This wheel turns the spindle of a CNC rotary table, at 20 rpm and up to 36 N m, from a hardened single-start worm of module 2 and 30 mm pitch diameter at 45:1; the work must index within 45 arcseconds. Measured back from the spindle's face, the worm's axis crosses at 75 mm, 60 mm below the spindle's; the wheel's seat on the spindle is 61.02 mm across and starts at 46.5 mm, at a shoulder with six M5 threads and two 5 mm pin holes on a 70 mm circle, and the wheel must also clamp a bearing's inner ring, of 80 mm bore, that ends at 47 mm. It runs in oil, has room to 50 mm radius and back to 98 mm, and is made 1,200 times a year in a shop without a gear grinder.

At module 2, 45 teeth give a 90 mm pitch diameter, and (90 + 30)/2 is the 60 mm between the axes. The teeth carry 36/0.045 = 800 N. They are 18 mm wide and throated to a 13 mm radius, so they wrap round the worm and touch it along lines instead of points.

The 61 mm bore is 0.02 mm under its seat and is shrunk on, because any play there would show as indexing error. A collar 90 mm across at the front presses on the bearing's ring. Six screws run through the whole 37 mm length, and two pins fix the angle. The tooth roots lie 42.5 mm from the axis, which leaves 4.75 mm of rim outside the screw holes. Two M5 threads take a puller.

Nitriding moves 41CrAlMo7 very little, so the teeth need no grinding. The blank is turned from tube, its bore is ground, the teeth are cut true to that bore, and after nitriding they are honed and polished. The bore is masked for nitriding, which grows a surface by about 0.01 mm and so could double the 0.02 mm grip.

The model, in build123d:

```python
"""Worm wheel. Its throated teeth wrap round the worm and touch it along lines."""

from math import atan2, cos, dist, hypot, pi, radians, sin, sqrt, tan
from typing import NamedTuple
from build123d import *

Z = Vector(0, 0, 1)
PITCH = {3: 0.5, 4: 0.7, 5: 0.8, 6: 1, 8: 1.25}
CLEAR = {3: 3.4, 4: 4.5, 5: 5.5, 6: 6.6}
COUNTERBORE = {4: 8, 5: 9.5, 6: 11}
POINT = 0.3  # height of a drill's point, in diameters


class Holes(NamedTuple):
    """Like holes: their mouths, the way in, diameter and depth; pitch if tapped, sink if counterbored."""
    at: list
    way: Vector
    d: float
    depth: float
    pitch: float = 0
    sink: tuple = ()
    reamed: bool = False


def tapped(at, way, m, depth):
    return Holes(at, way, m, depth, PITCH[m])


def clear(at, way, m, depth, sunk=0):
    return Holes(at, way, CLEAR[m], depth, sink=(COUNTERBORE[m], sunk) if sunk else ())


def circle(d, angles, z=0):
    return [Vector(d / 2 * cos(radians(a)), d / 2 * sin(radians(a)), z) for a in angles]


def spaced(n, first=0):
    return [first + 360 * k / n for k in range(n)]


WORM_Y = 75
WORM_CENTRES = 60
WORM_MODULE, WHEEL_TEETH = 2, 45
MAIN_BEARING = (80, 120, 16)
MAIN_Y = 31
MAIN_END = MAIN_Y + MAIN_BEARING[2]
WORM_D = 2 * WORM_CENTRES - WORM_MODULE * WHEEL_TEETH
WORM_LEAD = pi * WORM_MODULE
WORM_ROOT_D = WORM_D - 2.5 * WORM_MODULE
WORM_ROOT_W = 1.3
WHEEL_D, WHEEL_W, WHEEL_CIRCLE, WORM_PLAY = 96, 18, 70, 0.02
WHEEL_BORE = 61
THROAT_R = WORM_D / 2 - WORM_MODULE
WHEEL_END = WORM_Y + WHEEL_W / 2
WHEEL_TAPS = tapped(circle(WHEEL_CIRCLE, spaced(6), MAIN_END), -Z, 5, 10)
DOWEL_HOLES = Holes(circle(WHEEL_CIRCLE, spaced(2, 90), MAIN_END), -Z, 5, 12)  # for spring pins


def at_z(holes, z):
    return [Vector(p.X, p.Y, z) for p in holes.at]


WHEEL_HOLES = clear(at_z(WHEEL_TAPS, WHEEL_END), -Z, 5, WHEEL_END - MAIN_END)
WHEEL_DOWEL_HOLES = DOWEL_HOLES._replace(way=Z, depth=18)
PULLER_TAPS = tapped(circle(WHEEL_CIRCLE, spaced(2, 30), WHEEL_END), -Z, 5, 10)
WHEEL = ([(90, MAIN_END, 0.3), (90, MAIN_END + 3), (82, MAIN_END + 3), (82, WHEEL_END - WHEEL_W), (WHEEL_D, WHEEL_END - WHEEL_W), (WHEEL_D, WHEEL_END)],
         [(WHEEL_BORE, MAIN_END, 1), (WHEEL_BORE, WHEEL_END, 0.5)])


def chamfered(line, outside=True):
    """The points of a turned outline with its chamfers worked in."""
    way = -1 if outside else 1
    ends = [(line[0][0] + 10 * way, line[0][1]), *line, (line[-1][0] + 10 * way, line[-1][1])]
    points = []
    for before, (d, z, *c), after in zip(ends, line, ends[2:]):
        for to_d, to_z, *_ in (before, after) if c else ():
            share = c[0] / dist((d / 2, z), (to_d / 2, to_z))
            points.append((d + (to_d - d) * share, z + (to_z - z) * share))
        if not c:
            points.append((d, z))
    return points


def turned(outside, bore=(), grooves=()):
    inside = chamfered(bore, False) if bore else [(0, outside[0][1]), (0, outside[-1][1])]
    with BuildPart() as piece:
        with BuildSketch(Plane.XZ):
            Polygon(*[(d / 2, z) for d, z in inside[::-1] + chamfered(outside)], align=None)
            for groove in grooves:
                with Locations((groove.mouth / 2, groove.z + groove.w / 2)):
                    Rectangle(abs(groove.mouth - groove.floor), groove.w, mode=Mode.SUBTRACT)
        revolve(axis=Axis.Z)
    return piece.part


def drilled(holes):
    """Diameter and depth of the drill; under a thread it leaves two pitches for the tap's lead."""
    return round((holes.d - holes.pitch) * 20) / 20, holes.depth + 2 * holes.pitch


def drill(*groups):
    """Cuts holes in the piece being built."""
    for holes in groups:
        d, depth = drilled(holes)
        steps = sorted({(d, depth), (holes.d, holes.depth), holes.sink or (d, depth)}, reverse=True)
        line, z = [], 0
        for step_d, step_z in steps:
            if step_z > z:
                line += [(step_d, z), (step_d, step_z)]
                z = step_z
        tool = turned(line + [(0.02, z + POINT * d)] * bool(holes.depth))
        with Locations(*[Plane(p, z_dir=holes.way) for p in holes.at]):
            add(tool, mode=Mode.SUBTRACT)


def wheel_space(aside):
    """The room that the worm's thread sweeps between two of the wheel's teeth, so far aside of the worm's axis."""
    pitch_r, slope, rise = WORM_MODULE * WHEEL_TEETH / 2, tan(radians(20)), WORM_LEAD / (2 * pi)
    top = sqrt((WORM_D / 2 + 1.25 * WORM_MODULE) ** 2 - aside ** 2)  # heights over the worm's axis
    low = WORM_CENTRES - WHEEL_D / 2 - 0.2

    def flank(height, side):
        r = hypot(aside, height)
        along = side * ((WORM_LEAD - WORM_ROOT_W + WORM_PLAY) / 2 - (r - WORM_ROOT_D / 2) * slope) - rise * atan2(aside, height)
        lean = rise * aside / r ** 2 - side * slope * height / r
        contact = (WORM_D / 2 - height) / lean  # where the thread's normal passes through the pitch point
        turn, y = (contact - along) / pitch_r, WORM_CENTRES - height
        return Vector(contact * cos(turn) - y * sin(turn), contact * sin(turn) + y * cos(turn))

    with BuildSketch(Plane.XY.offset(WORM_Y + aside)) as space:
        with BuildLine():
            left, right = [[flank(top + (low - top) * k / 4, side) for k in range(5)] for side in (-1, 1)]
            root = [left[0], (left[0] + right[0]).normalized() * (WORM_CENTRES - top), right[0]]
            add([Edge.make_spline(points, parameters=range(len(points))) for points in (left, root, right)])
            Line(left[-1], right[-1])
        make_face()
    return space.sketch


space = loft([wheel_space(k * (WHEEL_W + 1) / 4) for k in range(-2, 3)])
with BuildPart() as wheel:
    add(turned(*WHEEL))
    with Locations((0, 0, WORM_Y)):
        Torus(WORM_CENTRES, THROAT_R, mode=Mode.SUBTRACT)
    drill(WHEEL_HOLES, WHEEL_DOWEL_HOLES, PULLER_TAPS)
    with PolarLocations(0, WHEEL_TEETH, 180 / WHEEL_TEETH):
        add(space, mode=Mode.SUBTRACT)

result = wheel.part
```
